A pair of lugs takes the whole pull of the catapult's elastic cords into the launch cradle: 3.75 kN forwards, so 1,875 N each.

Work from the centre of the eye. A 22 mm round bar, 82 mm long, lies between the two lugs and is tapped M12 at both ends. Each lug has its own M12 × 25 bolt, which passes the eye sideways into the bar's end. The cradle's cross beam is a 40 × 40 × 4 mm box of aluminium 6061. Its front face is 30 mm behind the eye and its underside 72 mm above it.

One thing must stay clear. A roller axle with a head 20 mm across flats is drawn out sideways past the lug, on an axis 50 mm behind and 34 mm above the eye.

The cradle is launched at 9 g and works in salt spray. Up to 120 a year.

The pull acts 72 mm below the beam, so it tries to tear the lug off by bending. A plate that wraps the beam's lower front corner gets two welds at right angles: 38 mm up the front face and 38 mm along the underside.

I cut it by laser from 8 mm 6061-T6, to weld to the beam. Below the heel the plate is about 41 mm wide. There 1,875 × 48 = 90 N m acts on 2,240 mm³: 40 MPa, which suits metal softened by the weld nearby. Bearing in the eye is 1,875 / (12 × 8) = 20 MPa.

The eye has an 18 mm radius and a 12.5 mm hole. From it, straight edges run tangentially to the base. The rear edge is cut back steeply under the heel, so the roller axle's head passes behind it.

CAD program (FreeCAD, mm):

```python
"""Tow lug."""

import math

import FreeCAD as App
import Part
from FreeCAD import Vector

LEFT, RIGHT = 1, -1
CHORD = (40, 40, 2)
CRADLE_TOP = 100
POSTS_X = (-195, 250, 625)
CHORD_UNDER = CRADLE_TOP - CHORD[1]
TOW_AT = (675, -12)
TOW_D = 12
LUG_PLATE = 8


def sin(degrees):
    return math.sin(math.radians(degrees))


def cos(degrees):
    return math.cos(math.radians(degrees))


def slope(rise, run):
    return math.degrees(math.atan2(rise, run))


HALF = CHORD[0] / 2


def lug(base, eye, thickness):
    """A plate drawn tight round a base, given by its corners, and an eye: place, radius, hole."""
    at, radius, hole = eye
    centre = Vector(*at)
    start = tangent_angle(base[-1], at, radius, LEFT)
    end = tangent_angle(base[0], at, radius, RIGHT)

    rim = [centre + Vector(radius * cos(end), radius * sin(end), 0)]
    rim += [Vector(*corner) for corner in base]
    rim += [centre + Vector(radius * cos(start), radius * sin(start), 0)]
    circle = Part.Circle(centre, Vector(0, 0, 1), radius)
    arc = Part.ArcOfCircle(circle, math.radians(start), math.radians(end % 360 + 360))

    outline = Part.Wire([Part.makePolygon(rim), arc.toShape()])
    plate = Part.Face(outline).extrude(Vector(0, 0, thickness))
    return plate.cut(Part.makeCylinder(hole / 2, thickness, centre))


def tangent_angle(corner, centre, radius, side):
    distance = math.hypot(corner[0] - centre[0], corner[1] - centre[1])
    return slope(corner[1] - centre[1], corner[0] - centre[0]) + side * math.degrees(math.acos(radius / distance))


beam_x = POSTS_X[2]
eye = TOW_AT
radius = 18
hole = TOW_D + 0.5

back, top = beam_x + HALF - eye[0], CRADLE_TOP - 2 - eye[1]
under, heel = CHORD_UNDER - eye[1], back - CHORD[0] + 2

result = lug([(back + 22, top), (back, top), (back, under), (heel, under), (heel, under - 12), (back - 4, under - 24)], ((0, 0), radius, hole), LUG_PLATE)
Part.show(result)
```
